This module of a laser head's column holds a drawer with a protective window across the beam and keeps the room above it sealed. With the beam's axis as datum, its neighbours above and below are 76 mm square (but every second module hangs under a mirror housing that reaches to x = −49), four M4 screws pass through at (±33, ±14) and 4 mm dowels at (±33, 0), and the upper joint needs a seal for 1.5 mm cord, outside the upper neighbour's bore of up to 50 mm, while the lower neighbour brings its own. The drawer comes from the front (−y): its tray is 57.8 mm wide with a round back and 8.8 mm thick, with 3 mm chamfers along its sides and back, a sprung ring of 46.5 mm bore and 50.5 mm outside stands 0.4 mm above it when free and must be squeezed by 0.3 mm, and two M3 screws hold its front at x = ±35, 5.5 mm below the tray's middle. The beam needs 40 mm clear, the module may be 20 mm high, and 300 are made a year.

The slot decides everything else. It is 59 mm wide and 8.9 mm high, which gives the tray 0.6 mm at each side and 0.1 mm in height. The ring pushes the tray down onto the floor, as far as the play of the front's screws allows, so all of that 0.1 mm lies above it. The ring is therefore squeezed by 0.4 − 0.1 = 0.3 mm, as it must be. A slot 9 mm high would leave 0.2 mm above the tray and squeeze the ring by only 0.2 mm, 0.1 mm too little. With a floor and a roof of 4.05 mm each, the block is 17 mm high; the O-ring groove in the top still leaves at least 2.85 mm of roof.

The column screws limit the width. Their 4.5 mm holes leave a wall of 1.25 mm beside the slot.

The tray's ring stands proud, so a 15° ramp at the mouth presses it down as the drawer goes in. The 45 mm beam bore has a 0.4 mm chamfer in the roof, so the ring does not catch there.

I mill the block from 6061. The slot is undercut from the bore, which gives it a round back to match the tray, and then opened from the front. The dowel holes are reamed 0.03 mm over size, so the module slips on.

The model, in OpenSCAD:

```openscad
// Window housing.

$fn = 96;

SIDE = 76;  // depth as the width
HALF = SIDE / 2;
CORNER = 1.5;
EDGE = 0.5;
DOWEL_PLAY = 0.03;
GROOVE_W = 2;
GROOVE_DEPTH = 1.2;
MODULE_SEAL = 52;  // bore of the O-ring between two modules
PITCH = 0.5;  // M3
CLEARANCE = 4.5;  // M4
POINT_ANGLE = 140;  // of the drills
WINDOW_BORE = 45;
// only 0.1 higher than the tray, which lies on the floor: more would cost the ring its squeeze
SLOT_W = 59;
SLOT_BACK = 58.96;
SLOT_H = 8.9;
SLOT_CORNER = 4;
// ramps for the seal, at the slot's mouth and round the bore in its roof
SLOT_LEAD = 0.6;
SLOT_LEAD_ANGLE = 15;
ROOF_CHAMFER = 0.4;
FRONT_SCREW_X = 35;
LOWER_SCREW_DROP = 5.5;
WINDOW_HOUSING_T = 17;

COLUMN_BOLTS = [[33, 14], [-33, 14], [-33, -14], [33, -14]];
COLUMN_DOWELS = [[-33, 0], [33, 0]];
DOWEL_D = 4 + DOWEL_PLAY;
SLOT_LEAD_L = SLOT_LEAD / tan(SLOT_LEAD_ANGLE);

FINE = 240;  // facets of the large bores
eps = 0.01;


// For a screw that goes in by reach: tapped 1.5 pitches further, and drilled 2 more.
module tapped(d, reach, pitch) {
    full = reach + 1.5 * pitch + 0.05;
    depth = full + 2 * pitch;
    drill = d - pitch;
    point = drill / 2 / tan(POINT_ANGLE / 2);
    rotate_extrude()
        polygon([
            [0, eps], [d / 2, eps], [d / 2, -full], [drill / 2, -full],
            [drill / 2, -depth], [0, -depth - point]
        ]);
}

// A plate on z = 0 with chamfered edges and round corners.
module slab(width, depth, thick) {
    hull()
        for (x = [-1, 1], y = [-1, 1])
            translate([x * (width / 2 - CORNER), y * (depth / 2 - CORNER), 0]) {
                cylinder(r = CORNER - EDGE, h = thick);
                translate([0, 0, EDGE])
                    cylinder(r = CORNER, h = thick - 2 * EDGE);
            }
}

module through(d) {
    translate([0, 0, -eps])
        cylinder(d = d, h = WINDOW_HOUSING_T + 2 * eps);
}

// Chamfers the mouth of a bore that goes down from z = 0.
module lead_in(d, lead) {
    translate([0, 0, -lead - 0.1])
        cylinder(r1 = d / 2 - 0.1, r2 = d / 2 + lead + eps, h = lead + 0.1 + eps);
}

module seal_groove(seal) {
    translate([0, 0, -GROOVE_DEPTH])
        linear_extrude(GROOVE_DEPTH + eps)
            difference() {
                circle(seal / 2 + GROOVE_W, $fn = FINE);
                circle(seal / 2, $fn = FINE);
            }
}

module slot_corners() {
    for (x = [-1, 1], y = [-1, 1])
        translate([x * (SLOT_W / 2 - SLOT_CORNER), y * (SLOT_H / 2 - SLOT_CORNER), 0])
            children();
}

// Milled from the front as far as the beam; a disc cutter rounds its back from inside the bore.
module drawer_slot(z) {
    translate([0, 0, z])
        rotate([90, 0, 0])
            linear_extrude(HALF + eps)
                hull() slot_corners() circle(SLOT_CORNER);

    lead_depth = SLOT_LEAD_L + 1;
    translate([0, -HALF, z])
        rotate([90, 0, 0])
            hull()
                slot_corners()
                    translate([0, 0, -lead_depth])
                        cylinder(
                            r1 = SLOT_CORNER + SLOT_LEAD - lead_depth * tan(SLOT_LEAD_ANGLE),
                            r2 = SLOT_CORNER + SLOT_LEAD + eps * tan(SLOT_LEAD_ANGLE),
                            h = lead_depth + eps
                        );

    translate([0, 0, z - SLOT_H / 2])
        cylinder(d = SLOT_BACK, h = SLOT_H, $fn = FINE);
    translate([0, 0, z + SLOT_H / 2])
        mirror([0, 0, 1])
            lead_in(WINDOW_BORE, ROOF_CHAMFER, $fn = FINE);
}


difference() {
    slab(SIDE, SIDE, WINDOW_HOUSING_T);

    through(WINDOW_BORE, $fn = FINE);
    drawer_slot(WINDOW_HOUSING_T / 2);
    translate([0, 0, WINDOW_HOUSING_T])
        seal_groove(MODULE_SEAL);

    // column screws
    for (p = COLUMN_BOLTS)
        translate(p) through(CLEARANCE);

    // dowels, reamed over size: the housing slips over them
    for (p = COLUMN_DOWELS)
        translate(p) {
            through(DOWEL_D);
            translate([0, 0, WINDOW_HOUSING_T])
                lead_in(DOWEL_D, 0.3);
        }

    // drawer screws
    for (x = [-FRONT_SCREW_X, FRONT_SCREW_X])
        translate([x, -HALF, WINDOW_HOUSING_T / 2 - LOWER_SCREW_DROP])
            rotate([90, 0, 0])
                tapped(3, 7, PITCH);
}
```
